- The upright plate of an engine bracket. It carries the engine's load from its pad to a pair of rubber blocks, one on each face.
- Datum: the axis of the M12 bolt through the blocks.
- A steel foot plate, 108 × 84 mm, lies square to this part. Its near face is 80 mm from the datum.
- Each block is 88 × 46 mm and 23 mm thick when free, with a spigot 38 mm across and 7 mm long that points into this part. Two 6 mm pins, 32 mm either side of the axis, locate both blocks.
- The outer plates are held 53 mm apart. The blocks must each be squeezed by 10 to 25%.
- Worst load: 6 kN along the bolt.
- Hot, oily engine bay.
- 300 a year.

The squeeze allows a thickness between 11.6 and 18.5 mm. Two 7 mm spigots need at least 14. I take 15 mm, which leaves 1 mm between them and squeezes each block by 17%.

Bending confirms it. At the foot, 6,000 N × 80 mm on a section 92 × 15 mm gives 139 MPa. S355 yields at 355. A 12 mm plate would reach 217 MPa.

S355 plate is laser-cut and welded to the foot, with no heat treatment afterwards. A bracket milled from solid would turn most of its block into chips.

The 92 mm width supports the whole 88 mm block. The plate runs 32 mm past the bolt axis, 9 mm beyond the block's edge, and has 10 mm corner radii there. The 38 mm hole takes the spigots. The two 6 mm pin holes are drilled, since the pins are a press fit; 10 mm of steel remains between them and the large hole.

The model, in OpenSCAD:

```openscad
// Bracket web.

$fn = 96;

MOUNT_R = 290;
PAD_R = 200;
SPIGOT_D = 38;
SEAT_H = 56;
WEB_T = 15;
WEB_W = 92;
BASE_T = 10;
DOWEL_AT = 32;
DOWEL_D = 6;
CORNER_R = 10;

DOWELS = [[-DOWEL_AT, 0], [DOWEL_AT, 0]];
WEB_H = MOUNT_R - PAD_R - BASE_T;
WEB_BOTTOM = -SEAT_H / 2 - 4;

module web_outline() {
    hull() {
        for (x = [-1, 1] * (WEB_W / 2 - CORNER_R))
            translate([x, WEB_BOTTOM + CORNER_R])
                circle(r = CORNER_R);
        translate([-WEB_W / 2, 0])
            square([WEB_W, WEB_H]);
    }
}

linear_extrude(height = WEB_T)
    difference() {
        web_outline();
        circle(d = SPIGOT_D);
        for (p = DOWELS)
            translate(p)
                circle(d = DOWEL_D);
    }
```
